On top of a camera multirotor, two flight packs of 170 × 60 × 49 mm and 1.09 kg each lie side by side along X, centred at Y ±34 mm from the middle of the part that carries them, each on a hook-and-loop pad of 140 × 50 × 3 mm, and crews change them by hand without tools, sometimes for packs of other sizes. The part stands on four M3 pillars, 30 mm high, at (±106.2, ±44.0) mm, and two plug sockets hang beneath it by M2.5 threads at (−95, ±6) and (−95, ±22) mm. A landing at four times weight presses 86 N onto it; it works outdoors in dry weather, and 60 are needed a year.

The packs need a flat, light floor with places for straps, so I rout it from 3 mm woven carbon and epoxy, entered as phenolic laminate, the nearest grade. At 224 × 130 mm it lies under both packs and reaches past the pillars.

On landing the 86 N bends it between pillars 212 mm apart. The load comes in over the pads' 140 mm, so the moment is 43 N × (106 − 35) mm = 3.1 N·m. Through the slots and windows 94 mm of width is left, which gives 22 MPa.

Each pack gets a 16 mm strap lengthwise. Its slots, 20 × 3 mm, start right at the pack's ends, centred at X ±86.5 mm, so the strap also stops the pack from sliding. Two rows of 24 × 4 mm slots along each long edge take straps for other packs. Five windows along the middle save mass. The corners are cut back by 26 × 14 mm, outside the pillar holes.

The model, in CadQuery:

```python
"""Battery deck."""

import math
import cadquery as cq

M3_CLEAR = 3.2
M25_CLEAR = 2.7
ARMS = 8
ARM_STEP = 360 / ARMS
DECK_L = 224
DECK_W = 130
DECK_CORNER = (26, 14)
DECK_POST_R = 115
DECK_POST_ANGLES = [a + s * ARM_STEP / 2 for a in (0, 180) for s in (1, -1)]
DECK_T, DECK_SLOT, DECK_WINDOW, DECK_PITCH = 3, (24, 4), (22, 20), 34
PACK = (170, 60, 49)
PACK_Y = 34
PACK_STRAP_SLOT = (20, 3)
SOCKET = (22, 25, 13)
SOCKET_X = -111
SOCKET_Y = 14
SOCKET_SCREWS = 16


def polar(radius, angle):
    return radius * math.cos(math.radians(angle)), radius * math.sin(math.radians(angle))


def both_sides(half):
    """An outline that is symmetric about Y, from its right half."""
    return half + [(-x, y) for x, y in reversed(half)]


DECK_POSTS = [polar(DECK_POST_R, a) for a in DECK_POST_ANGLES]
SOCKET_HOLES = [
    (SOCKET_X + SOCKET[0] - 6, y + side * SOCKET_SCREWS / 2)
    for y in (SOCKET_Y, -SOCKET_Y)
    for side in (1, -1)
]

x, y = DECK_L / 2, DECK_W / 2
windows = (
    cq.Workplane("XY")
    .rarray(DECK_PITCH, 1, 5, 1)
    .rect(*DECK_WINDOW)
    .extrude(DECK_T)
    .edges("|Z")
    .fillet(4)
)

result = (
    cq.Workplane("XY")
    .polyline(both_sides([(x - DECK_CORNER[0], y), (x, y - DECK_CORNER[1]), (x, DECK_CORNER[1] - y), (x - DECK_CORNER[0], -y)]))
    .close()
    .extrude(DECK_T)
    .edges("|Z")
    .fillet(6)
    .faces(">Z")
    .workplane(origin=(0, 0, DECK_T))
    .pushPoints(DECK_POSTS)
    .hole(M3_CLEAR)
    .pushPoints(SOCKET_HOLES)
    .hole(M25_CLEAR)
    .rarray(DECK_PITCH, DECK_W - 14, 5, 2)
    .slot2D(*DECK_SLOT)  # for strapping other sizes of pack
    .cutThruAll()
    .rarray(DECK_PITCH, DECK_W - 34, 6, 2)
    .slot2D(*DECK_SLOT)
    .cutThruAll()
    .rarray(PACK[0] + PACK_STRAP_SLOT[1], 2 * PACK_Y, 2, 2)
    .slot2D(*PACK_STRAP_SLOT, angle=90)
    .cutThruAll()
    .cut(windows)
)
```
